Each removable wing of a survey drone has a tube bonded into it that slides into the body, and something must stop it sliding out again. The part stays in the wing and reaches into the body, where two M4 screws come up from below to hold it.

Datum: the outboard face of the wing's 6 mm plywood root rib. That rib and the body's matching one have a slot 71.2 mm long and 5.2 mm high. The screw axes are 24 mm inboard of the datum and 47 mm apart, centred on the slot. Outboard of the rib, a pocket in the foam is 13 mm deep, 95 mm long and 5.6 mm high. A hard landing throws the 3 kg wing outward at 12 g, about 350 N. We need 120 a year.

A T-shaped plate does this with no fasteners of its own in the wing. The stem passes through both ribs, and the head bears on the outboard face of the wing's rib, so the pull reaches the plywood as pressure and the glue only keeps the part in place. The head stands out 9 mm on each side, of which its 2 mm corner radius and the slot's 0.1 mm of play leave 6.9 mm flat on the rib: 350 / (2 × 6.9 × 5) = 5.1 MPa on the wood.

I cut it from 5 mm 6061-T6 plate, which fits the slot with 0.1 mm above and below and gives the M4 screws 5 mm of thread. Nylon of that thickness would strip sooner, as the screws come out every time the wing does. The stem is 71 mm wide and runs 9 mm past the screw axes. The holes are drilled and tapped after laser cutting. The head is 12 mm deep and 89 mm long, inside the pocket.

The part in FreeCAD (millimetres):

```python
"""Lock tongue.

The origin is midway between the screw axes, on the lower face; x runs outboard, z up.
The outboard face of the wing's root rib, the brief's datum, lies at x = 24.
"""

import FreeCAD as App
import Part
from FreeCAD import Vector

BOND = 0.1  # glue line
ROOT_X = 510
THICK_PLY = 6
LOCK_X, LOCK_YS = 492, (773, 820)
TONGUE_T = 5
TONGUE_EDGE = 12


def rounded_plate(x0, x1, y0, y1, corner):
    plate = Part.makeBox(x1 - x0, y1 - y0, TONGUE_T, Vector(x0, y0, 0))
    upright = [e for e in plate.Edges if e.BoundBox.ZLength > TONGUE_T / 2]
    return plate.makeFillet(corner, upright)


def pierce(shape, points, d):
    return shape.cut([Part.makeCylinder(d / 2, TONGUE_T + 2, Vector(x, y, -1)) for x, y in points])


TONGUE_HOLES = [(0, y - sum(LOCK_YS) / 2) for y in LOCK_YS]

half, shoulder = (LOCK_YS[1] - LOCK_YS[0]) / 2 + TONGUE_EDGE, ROOT_X + THICK_PLY + BOND - LOCK_X
tongue = rounded_plate(-9, shoulder + 6, -half, half, 4)
tongue = tongue.fuse(rounded_plate(shoulder, shoulder + 12, -half - 9, half + 9, 2)).removeSplitter()
tongue = pierce(tongue, TONGUE_HOLES, 4)

result = tongue
Part.show(result)
```
